A 45 × 58 × 7 ball bearing fixes a motor shaft in a robot joint's housing. Its outer ring is only a push fit, so something must hold it down against about 260 N of thrust from the gear.

Take the floor round the bearing seat as datum. The ring stands up to 0.15 mm above it and offers a face from 53.8 to 58 mm across. The inner ring and a retaining ring, 48.1 mm across, spin inside at 2,222 rpm and must stay free. Four M2.5 threads lie in the floor on a 64.5 mm circle, 90° apart. The floor is the bottom of a pocket that the plate must drop into: 62.6 mm across, with a round-ended slot 7.6 mm wide about each thread, reaching 72.1 mm across. A brake body sits over everything at 2.45 mm above the datum, in a recess 78 mm wide. The bearing must be replaceable from this side. Dry surroundings; 500 a year.

With only 2.45 mm under the brake, I use a flat plate. At 1.9 mm thick on a ring that stands 0.15 proud, it leaves 0.4 mm of air. Screw heads have to vanish inside that thickness, so the four holes are countersunk.

The 54 mm bore covers the outer ring's face and nothing inside it, and it clears the spinning retaining ring by almost 3 mm all round. The disc is 62 mm across, with four ears 7 mm wide for the screws, which leaves 0.3 mm all round in the pocket. Since the plate touches the ring before the floor, tightening the ears nips the ring. The thrust comes to 65 N a screw.

The outline is cut by laser from 304 sheet, which needs no tool and won't rust unpainted. Stock sheet is 2 mm thick, not the 1.9 mm drawn, so the thickness must be changed to 2 mm before the plate is ordered; that still leaves 0.3 mm of air under the brake. Drilling and countersinking follow in a jig, then tumbling takes off the burrs.

The part in build123d (millimetres):

```python
"""Clamp plate. z = 0 is its underside, which lies on the bearing's outer ring, up to 0.15 above the floor; z runs to the rear, toward the brake."""

import math
from build123d import *

CLEAR = {2: 2.2, 2.5: 2.7, 3: 3.4, 4: 4.5, 5: 5.5}       # clearance holes
SINK = {2: 4.0, 2.5: 5.0, 3: 6.9}                        # countersinks
CLAMP_SCREWS = (32.25, 4, 50)
BULKHEAD_BORE = 54
CLAMP_D = 62
CLAMP_EAR_D = 7
CLAMP_T = 1.9


def polar(r, angle):
    return r * math.cos(math.radians(angle)), r * math.sin(math.radians(angle))


def angles(circle):
    return [circle[2] + 360 * k / circle[1] for k in range(circle[1])]


def spots(circle):
    return [polar(circle[0], a) for a in angles(circle)]


def on_rear(circle, z):
    """Places for holes that are drilled from the rear into the face at z."""
    return [Pos(x, y, z) for x, y in spots(circle)]


def eared(room=0):
    """The clamp plate's outline or, with room on the diameters, its pocket's."""
    with BuildSketch() as sketch:
        Circle((CLAMP_D + room) / 2)
        with PolarLocations(CLAMP_SCREWS[0] - CLAMP_EAR_D / 2, *CLAMP_SCREWS[1:]):
            SlotCenterToCenter(CLAMP_EAR_D, CLAMP_EAR_D + room)
    return sketch.sketch


with BuildPart() as plate:
    extrude(eared(), CLAMP_T)
    Hole(BULKHEAD_BORE / 2)
    with Locations(*on_rear(CLAMP_SCREWS, CLAMP_T)):
        CounterSinkHole(CLEAR[2.5] / 2, SINK[2.5] / 2, CLAMP_T, 90)

result = plate.part
```
